- On a short circuit a magnet yoke pulls this part in, and it knocks a trip bar round by at least 6°.
- Datum: its hinge, a 2 mm pin. "Ahead" is away from the yoke.
- Yoke: legs 16 mm wide over the outside. Their pole faces run from 2.5 mm ahead at height 4.1 mm to 1.0 mm ahead at height 13 mm, a 10° slope. Below them the legs' front edges, square on the outside, stand 2.5 to 2.6 mm ahead.
- Rest stop: two case ribs, 4.7 mm ahead, starting about 9.4 mm either side of the middle. Side wall 11.6 mm from the middle.
- Trip bar: axis 0.8 mm ahead and 21.5 mm up. Its 6 mm wide paddle hangs down to height 12 mm, with the struck face 2.0 mm ahead.
- The return spring, about 21 N·mm, presses 6 mm up and 5.65 mm off the middle.
- Live metal of the next pole lies higher up, so anything wider than the yoke should stay low, for creepage.
- Yearly need 300,000.

The part is a flap that must close flat on the yoke and reach the trip bar before it gets there. I stamp it from 1.5 mm DC01, a soft magnetic steel, and zinc plate it.

At rest the inner face stands upright, 3.2 mm ahead of the pin. After 10° it lies on both pole faces, and its 16 mm upper width matches the yoke's. The top edge is 13.5 mm up, 1.5 mm past the end of the paddle. It moves 2.4 mm: the first 1.2 mm is free, and the rest, about 7.6 mm below the bar's axis, turns the bar about 9°. The full 10° leaves 3° in hand.

Two wings make it 22 mm wide and rest on the ribs with about 1.6 mm of overlap each. They stop 9 mm above the pin, to keep creepage to the live metal above.

Two ears bend back round the yoke with 0.3 mm of play each. Slots 3.1 mm high part them from the wings, so the bends don't tear into the face. The slots also let the flap close fully, as they reach down to 1.5 mm above the pin across both bends. If they stopped at 3 mm, then with the pin centred in its holes, the bends' 0.8 mm inside radius would catch the yoke's outer edges at about 8.6°, just under the slots. The bar would then turn only about 6.4°, which leaves 0.4° in hand. Now the bends clear those edges by about 0.1 mm with the flap closed and midway between its side plays; if it sits to one side, the round of the bend slides it back as it closes. Round the holes the ears keep their full height. The 2.1 mm pin holes are drilled in line after bending.

The part in OpenSCAD (millimetres):

```openscad
// Armature.

$fn = 96;

PITCH = 30;
ARMATURE_X = 3.2;
MAGNET_HALF = 6;
MAGNET_T = 2;
ARMATURE_HALF = 8.3;
ARMATURE_T = 1.5;
ARMATURE_R = 0.8;
PLAY = 0.1;
ARMATURE_EAR = 3;
ARMATURE_SLOT = 1.5;  // the slots reach down to here across the bends, which would else catch the yoke's edges
ARMATURE_WING = 9;  // the wings rest low on the case ribs, for creepage to the next pole's live metal
pole = MAGNET_HALF + MAGNET_T;
ARMATURE_SIDE = [
    [6, ARMATURE_SLOT, 0.6], [6, 4.6, 0.6], [11, 4.6, 0.6],
    [11, ARMATURE_WING, 1], [pole, ARMATURE_WING, 1], [pole, 13.5, 1]
];
eps = 0.01;

function xy(c) = [c[0], c[1]];
function unit(v) = v / norm(v);

// Points of a right-angled corner p, rounded by its third value, between corners a and b.
function corner(a, p, b) =
    p[2] == 0 ? [xy(p)] :
    let (u = unit(xy(a) - xy(p)), v = unit(xy(b) - xy(p)), n = $fn / 4)
    [for (i = [0:n]) xy(p) + p[2] * (u * (1 - sin(90 * i / n)) + v * (1 - cos(90 * i / n)))];

// The corners of the right half, followed by their mirror image.
function symmetric(half) = concat(
    half,
    [for (i = [len(half) - 1:-1:0]) [-half[i][0], half[i][1], half[i][2]]]
);

module sketch(corners) {
    n = len(corners);
    polygon([
        for (i = [0:n - 1])
            each corner(corners[(i + n - 1) % n], corners[i], corners[(i + 1) % n])
    ]);
}

// Section of a U: the outside of its web at back, its legs reaching down to tip.
module channel(half, t, r, back, tip) {
    sketch(symmetric([
        [half + t, back, r + t],
        [half + t, tip, 0],
        [half, tip, 0],
        [half, back - t, r]
    ]));
}

module ears() {
    back = ARMATURE_X + ARMATURE_T;
    difference() {
        intersection() {
            rotate([0, 0, -90])
                linear_extrude(2 * ARMATURE_EAR + 2 * eps, center = true)
                    channel(ARMATURE_HALF, ARMATURE_T, ARMATURE_R, back, -ARMATURE_EAR - eps);
            // side view, with the tips of the ears rounded and the slots cut down across the bends
            rotate([90, 0, 0])
                linear_extrude(PITCH, center = true)
                    sketch([
                        [-ARMATURE_EAR, -ARMATURE_EAR, 2],
                        [back + eps, -ARMATURE_EAR, 0],
                        [back + eps, ARMATURE_SLOT, 0],
                        [2, ARMATURE_SLOT, 0.5],
                        [2, ARMATURE_EAR, 0.5],
                        [-ARMATURE_EAR, ARMATURE_EAR, 2]
                    ]);
        }
        rotate([90, 0, 0])
            cylinder(h = PITCH, r = 1 + PLAY / 2, center = true);
    }
}

module face() {
    translate([ARMATURE_X, 0, 0])
        rotate([90, 0, 90])
            linear_extrude(ARMATURE_T)
                sketch(symmetric(concat([[7, 0, 0], [7, ARMATURE_SLOT, 0]], ARMATURE_SIDE)));
}

union() {
    ears();
    face();
}
```
